One of the two outermost conductors that run straight through a 1,000 A busbar tee. Lengths are from the tee's middle, offsets from the housing's centre plane.
- Both ends are flat, 80 x 4.5 mm, on edge, 36 mm off the plane, with their tips at ±400 mm.
- The next section's slotted bars slide onto the last 56 mm. An M16 bolt clamps them, in an insulating tube that needs a 25 mm hole, 28 mm from the tip.
- Out to ±190 mm the bar is clamped in a tight stack, 9 mm off the plane. Spacer blocks hold it at 36 mm between ±256 and ±280 mm.
- A branch bar 80 mm wide joins its upper edge at the middle, in the same plane.
- 1,000 A continuous, at most 70 K rise in a 35 °C room.
- We need 1,000 a year, and our biggest press is 100 tonnes.

Heat decides the material. The section is 80 x 4.5 = 360 mm², so 1,000 A is 2.8 A/mm². Warm copper has about 60 micro-ohms a metre: 1,000² x 0.00006 x 0.8 m = 48 W. Aluminium would make 1.6 times that. I estimate 67 K at the contacts in copper, still to be tested, so aluminium would miss the 70 K limit.

The bar is sawn from flat stock and formed in a press tool. Each end steps out 27 mm between 200 and 240 mm from the middle, in the free length between stack and spacer block. The bends have 8 mm radius on the bar's middle line.

The same tool pierces the 25 mm hole, bevels the tip by 0.8 mm to lead it into the joint, and coins 316 dimples of 2 mm in each contact face. At an assumed 800 MPa that takes 316 x 3.14 x 800 = 794 kN, about 80 tonnes. The first end pressed must confirm it. The bar is tinned once the branch bar is welded on.

The part in FreeCAD (millimetres):

```python
"""Outer main bar."""

import math

import FreeCAD as App
import Part
from FreeCAD import Vector

SIDES = (-1, 1)
MAIN_ARM = 400  # centre to the bars' tips
OVERHANG = 28  # of the bars beyond the side plates
BAR_WIDTH = 80
BAR_THICK = 4.5  # 2.8 A/mm2
BAR_EDGE = 0.8
CONTACT_PITCH = 24
CONTACT_LENGTH = 80
JOINT_HOLE = 25  # for an M16 bolt in its insulating tube
HOLE_BACK = OVERHANG  # from the tip: the bolt stands where the side plates butt
HOLE_BEVEL = 0.5
TIP_BEVEL = 0.8  # leads the bar into the joint
DIMPLES = 19  # each way
DIMPLE_PITCH = 4
DIMPLE_D = 2
DIMPLE_DEPTH = 0.5  # coined
OFFSET_FROM = 200  # back from the tip, where the bars leave the stack
OFFSET_TO = 160  # and where they have spread
OFFSET_RADIUS = 8
OUTER = 1.5
WRAP = 0.5  # two layers of polyester film in the stack, shrink sleeve over the offsets
PATCH = 0.5
STACK_PITCH = BAR_THICK + 2 * WRAP + PATCH


def dimple_places():
    """On a contact face, from the bar's tip."""
    grid = [(k - DIMPLES // 2) * DIMPLE_PITCH for k in range(DIMPLES)]
    places = [Vector(x - CONTACT_LENGTH / 2, 0, z) for x in grid for z in grid]
    return [p for p in places if (p - Vector(-HOLE_BACK, 0, 0)).Length > JOINT_HOLE / 2 + DIMPLE_D]


def end_bevels(x, y, size):
    """What 45 degree bevels take off both faces of a bar that ends at x, y."""
    waste = []
    for way in SIDES:
        corner = Vector(x, y + way * BAR_THICK / 2, -BAR_WIDTH)
        points = [corner + Vector(*p) for p in ((size, 0, 0), (0, size, 0), (-size, 0, 0), (0, -size, 0))]
        diamond = Part.Face(Part.makePolygon(points + points[:1]))
        waste.append(diamond.extrude(Vector(0, 0, 2 * BAR_WIDTH)))
    return waste


def joint_hole():
    """The joint bolt's hole through a bar, bevelled at both faces."""
    r = JOINT_HOLE / 2
    y = BAR_THICK / 2
    profile = [(0, -y), (r + HOLE_BEVEL, -y), (r, -y + HOLE_BEVEL),
               (r, y - HOLE_BEVEL), (r + HOLE_BEVEL, y), (0, y)]
    points = [Vector(px - HOLE_BACK, py, 0) for px, py in profile]
    face = Part.Face(Part.makePolygon(points + points[:1]))
    return face.revolve(Vector(-HOLE_BACK, 0, 0), Vector(0, 1, 0), 360)


def contact_waste():
    """What is cut from the bare end of a bar, tip at x = 0: a lead-in, the joint bolt's hole, and dimples in both faces."""
    waste = end_bevels(0, 0, TIP_BEVEL)
    waste.append(joint_hole())
    for way in SIDES:
        for p in dimple_places():
            waste.append(Part.makeCone(DIMPLE_D / 2, 0, DIMPLE_DEPTH,
                                       p + Vector(0, way * BAR_THICK / 2, 0), Vector(0, -way, 0)))
    return Part.makeCompound(waste)


def arm_corners(arm, place):
    """A bar's middle line from the stack to its tip."""
    return [Vector(arm - OFFSET_FROM, place * STACK_PITCH, 0), Vector(arm - OFFSET_TO, place * CONTACT_PITCH, 0),
            Vector(arm, place * CONTACT_PITCH, 0)]


def bar_section():
    """The bar's section, across the x axis."""
    y = BAR_THICK / 2 - BAR_EDGE
    z = BAR_WIDTH / 2 - BAR_EDGE
    arcs = []
    for k, (cy, cz) in enumerate([(y, z), (-y, z), (-y, -z), (y, -z)]):
        angles = [math.radians(90 * k + turn) for turn in (0, 45, 90)]
        arcs.append([Vector(0, cy + BAR_EDGE * math.cos(a), cz + BAR_EDGE * math.sin(a)) for a in angles])
    edges = []
    for k, arc in enumerate(arcs):
        edges.append(Part.Arc(*arc).toShape())
        edges.append(Part.LineSegment(arc[2], arcs[(k + 1) % 4][0]).toShape())
    return Part.Wire(edges)


def filleted_line(corners, radius):
    """A wire through the corners, each rounded to the radius."""
    edges = []
    start = corners[0]
    for before, corner, after in zip(corners, corners[1:], corners[2:]):
        back = (before - corner).normalize()
        ahead = (after - corner).normalize()
        inward = (back + ahead).normalize()
        half_angle = back.getAngle(ahead) / 2
        reach = radius / math.tan(half_angle)
        first = corner + back * reach
        middle = corner + inward * (radius / math.sin(half_angle) - radius)
        last = corner + ahead * reach
        edges.append(Part.LineSegment(start, first).toShape())
        edges.append(Part.Arc(first, middle, last).toShape())
        start = last
    edges.append(Part.LineSegment(start, corners[-1]).toShape())
    return Part.Wire(edges)


def offset_run(corners, section):
    """A section carried along a bar's middle line."""
    middle = filleted_line(corners, OFFSET_RADIUS)
    run = middle.makePipeShell([section.translated(corners[0])], True, False)
    return run.removeSplitter()


place = OUTER

half = arm_corners(MAIN_ARM, place)
bar = offset_run([Vector(-p.x, p.y, 0) for p in reversed(half)] + half, bar_section())

waste = contact_waste()
tip = App.Placement(Vector(MAIN_ARM, place * CONTACT_PITCH, 0), App.Rotation())
for turn in (0, 180):
    spin = App.Placement(Vector(0, 0, 0), App.Rotation(Vector(0, 1, 0), turn))
    bar = bar.cut(waste.transformed((spin * tip).toMatrix()))

result = bar
Part.show(result)
```
